A flat carrier for the suction cup of a small robot arm, bolted to the wrist; 300 a year.

Distances run ahead from the wrist axis, heights up from the seat on the wrist. The seat is flat from 20 to 33 mm, with a wall 9.5 mm high at 20 mm. Two M4 x 14 cap screws at 26.5 mm, 13 mm to each side, and one M3 x 20 between them, go down into nuts in the wrist. The M4 nuts span 2 to 4 mm below the seat.

The cup's holder stands upright at 52.5 mm. It has an M10 x 1 thread 12 mm long, a 12 mm hexagon that bears from below at seat height, and a thin nut on top, 12 mm across flats and 2.5 mm high. You should be able to tighten it with one spanner.

The carton weighs 1 N. If the cup sticks to something fixed, it can pull with 11 N.

Screw length sets the rear: 14 mm less the 4 mm down to the far side of the nuts leaves a block 10 mm thick. It butts against the wrist's wall, which squares the plate.

Toward the cup the plate steps down to 5.5 mm. The holder's nut sits in a hexagonal pocket 2.5 mm deep, which stops it turning, so one spanner on the lower hexagon is enough; 3 mm of plastic is clamped between them. The hole is 10.3 mm.

The plate widens to 44 mm there. With 11 N acting 10 mm beyond the step, 110 N mm on 44 × 5.5 mm is 0.5 MPa, so strength decides nothing. A lip 8.5 mm high closes the front edge.

PLA will do, printed flat on its underside. All holes and the pocket open upward, and no support is needed.

CAD program (build123d, mm):

```python
"""Tool plate."""

from build123d import *

lead_in = 0.4
m3_clear = 3.4
m4_clear = 4.3
nut_play = 0.3
step_x = -20
tongue_x = -33
plate_t = 5.5
block_x = -42.5
block_t = 10
lip_w = 4
lip_t = 8.5
lip_bevel = 1.2
plate_tip = -71
plate_screw_x = -26.5
plate_screw_pitch = 13
plate_plan = [(step_x, 16.5), (-26, 19), (tongue_x, 19), (-42, 22), (plate_tip + 2, 22), (plate_tip, 20)]
stem_x = -52.5
guide_d = 10
guide_af = 12
guide_nut_h = 2.5


def both_sides(half):
    """Corners that are symmetric about x, from their half on +y."""
    return [*half, *((x, -y) for x, y in reversed(half))]


def outline(corners, plane=Plane.XY):
    """A sketch of one polygon."""
    area = sum(a[0] * b[1] - b[0] * a[1] for a, b in zip(corners, [*corners[1:], corners[0]]))
    with BuildSketch(plane) as sketch:
        Polygon(*(corners if area > 0 else corners[::-1]), align=None)
    return sketch.sketch


def turned(corners):
    """A solid of revolution about z, from its (r, z) corners."""
    with BuildPart() as part:
        revolve(outline(corners, Plane.XZ), Axis.Z)
    return part.part


def bore(d, z0, z1, low=lead_in, high=lead_in):
    """The room of a bore along z, with a lead-in at each end."""
    corners = [(0, z0), (d / 2 + low, z0), (d / 2, z0 + low), (d / 2, z1 - high), (d / 2 + high, z1), (0, z1)]
    return turned(list(dict.fromkeys(corners)))


plate_screws, long_plate_screw = [(plate_screw_x, s * plate_screw_pitch) for s in (-1, 1)], (plate_screw_x, 0)

profile = [(step_x, 0), (step_x, block_t), (block_x - 2, block_t), (block_x - 2, block_t - 1), (block_x, plate_t + 1), (block_x, plate_t),
           (plate_tip + lip_w, plate_t), (plate_tip + lip_w, lip_t - lip_bevel), (plate_tip + lip_w - lip_bevel, lip_t), (plate_tip, lip_t), (plate_tip, 0)]
with BuildPart() as plate:
    extrude(outline(both_sides(plate_plan)), block_t)
    extrude(outline(profile, Plane.XZ), -plate_tip, both=True, mode=Mode.INTERSECT)
    with Locations(*plate_screws):
        Hole(m4_clear / 2)
    with Locations(long_plate_screw):
        Hole(m3_clear / 2)
    with Locations((stem_x, 0)):
        add(bore(guide_d + 0.3, 0, plate_t), mode=Mode.SUBTRACT)
    with BuildSketch(Plane((stem_x, 0, plate_t))):  # pocket for the guide's nut
        RegularPolygon((guide_af + nut_play) / 2, 6, major_radius=False)
    extrude(amount=-guide_nut_h, mode=Mode.SUBTRACT)

result = plate.part
```
